Rollers drag a pump's silicone tube along, so at each side of the head a sprung slider has to press it up against a fixed surface and hold it. Tubes measure 4.0 to 11.1 mm outside; the largest has its axis 6.5 mm below the rotor's, sloping down outwards at 17°. The slider runs upright in a plastic channel 4.4 mm wide; from the tube's middle this reaches 15 mm to front and rear, but lower than 23 mm below the rotor's axis only 6.4 mm to the front. A spring of 4.2 mm outside, 3.4 mm inside and 0.2 N/mm stands 29 mm below that axis and pushes with 3.8 N on the largest tube. A window in the channel's outer wall, 10.4 mm wide and from 28 to 16 mm below the axis, can keep the slider in when the head is open. It may get wet; 6,000 a year.

The slider has to follow tubes of very different size with only a few newtons behind it, so it must slide easily. Acetal does so on plastic without grease. It is injection-moulded, flat and without undercuts.

A vee with flanks at 30° centres every tube, and it slopes by 17° as the tube does, so it grips over its full thickness. From the largest tube to the smallest the slider rises about 3.55 / cos 17° + 3.55 / cos 30° = 7.8 mm. A stop 2.5 mm high at its foot moves in the 12 mm window and allows 9.5 mm in all. With the head open it holds the slider in.

The upper part is 29.4 mm wide and guides it along nearly the whole channel. The stem is 12 mm wide, to fit the narrower part below. The body is 3.8 mm thick, which leaves play in the 4.4 mm channel.

The spring stands in a slot in the stem, round a peg 2.2 mm square that guides it. The stop is hollowed to clear it.

The model, in CadQuery:

```python
"""Retainer. Lies flat, its outer face on z = 0; y is the height in the head."""

from math import cos, radians, sin, sqrt, tan
import cadquery as cq

BACK_Z = 10
FRONT_Z = 40
DRAFT = 0.6
PLAY = 0.2
TUBE_OD = 11.1
WRAP = 62
TUBE_BEND = 33
ROLLER_D = 16
ROLLER_R = 15.5
GAP = 2.4
RETAINER_X = 37.5
RETAINER_T = 4
RETAINER_FOOT = -27
STEM = 12
WING = 11
NOTCH = 30
NOTCH_DEEP = 2.5
NIP = 0.5
STOP = (10, 2.5)
PEG = (2.2, 8)
SPRING_D = 4.2
SPRING_L = 13
SPRING_SEAT = -29
BED_R = ROLLER_R + ROLLER_D / 2 + GAP
TUBE_R = BED_R - TUBE_OD / 2
BEND_X, BEND_Y = ((TUBE_R + TUBE_BEND) * part(radians(WRAP)) for part in (sin, cos))


def tube_y(x):
    """The height of the tube's axis where it leaves the head."""
    return BEND_Y - sqrt(TUBE_BEND ** 2 - (BEND_X - x) ** 2)


NOTCH_Y = tube_y(RETAINER_X + RETAINER_T / 2) - TUBE_OD / 2 / cos(radians(NOTCH)) + NIP


def retainer_notch():
    """A vee that slopes as the tube does."""
    rise, slope = 2 * NOTCH_DEEP, tube_y(RETAINER_X - RETAINER_T / 2) - tube_y(RETAINER_X + RETAINER_T / 2)
    half = rise / tan(radians(NOTCH))
    vee = cq.Wire.makePolygon(
        [cq.Vector(0, NOTCH_Y, 0), cq.Vector(half, NOTCH_Y + rise, 0), cq.Vector(-half, NOTCH_Y + rise, 0)],
        close=True,
    )
    return cq.Workplane(obj=cq.Solid.extrudeLinear(vee, [], cq.Vector(0, slope, -RETAINER_T)))


top = NOTCH_Y + NOTCH_DEEP
side = (FRONT_Z - BACK_Z - 3 * PLAY) / 2
slot = SPRING_D + 2 * PLAY
outline = [
    (slot / 2, SPRING_SEAT + SPRING_L),
    (slot / 2, RETAINER_FOOT),
    (STEM / 2, RETAINER_FOOT),
    (STEM / 2, top - WING),
    (side - 1, top - WING),
    (side, top - WING + 1),
    (side, top - 3),
    (side - 3, top),
]

retainer = (
    cq.Workplane("XY")
    .polyline(outline + [(-x, y) for x, y in reversed(outline)])
    .close()
    .extrude(-RETAINER_T + 0.2, taper=DRAFT)
    .cut(retainer_notch())
)

# guides the spring
peg = cq.Workplane("XY").box(PEG[0], PEG[1], PEG[0]).translate(
    (0, SPRING_SEAT + SPRING_L - PEG[1] / 2 + PLAY, -RETAINER_T / 2)
)

# the stop arches over the spring
stop = (
    cq.Workplane("XY")
    .center(0, RETAINER_FOOT + STOP[1] / 2)
    .rect(*STOP)
    .extrude(2.2, taper=DRAFT)
)
arch = cq.Workplane("XY").box(slot, 2 * STOP[1], 1).translate((0, RETAINER_FOOT, 0))

result = retainer.union(peg).union(stop).cut(arch)
```
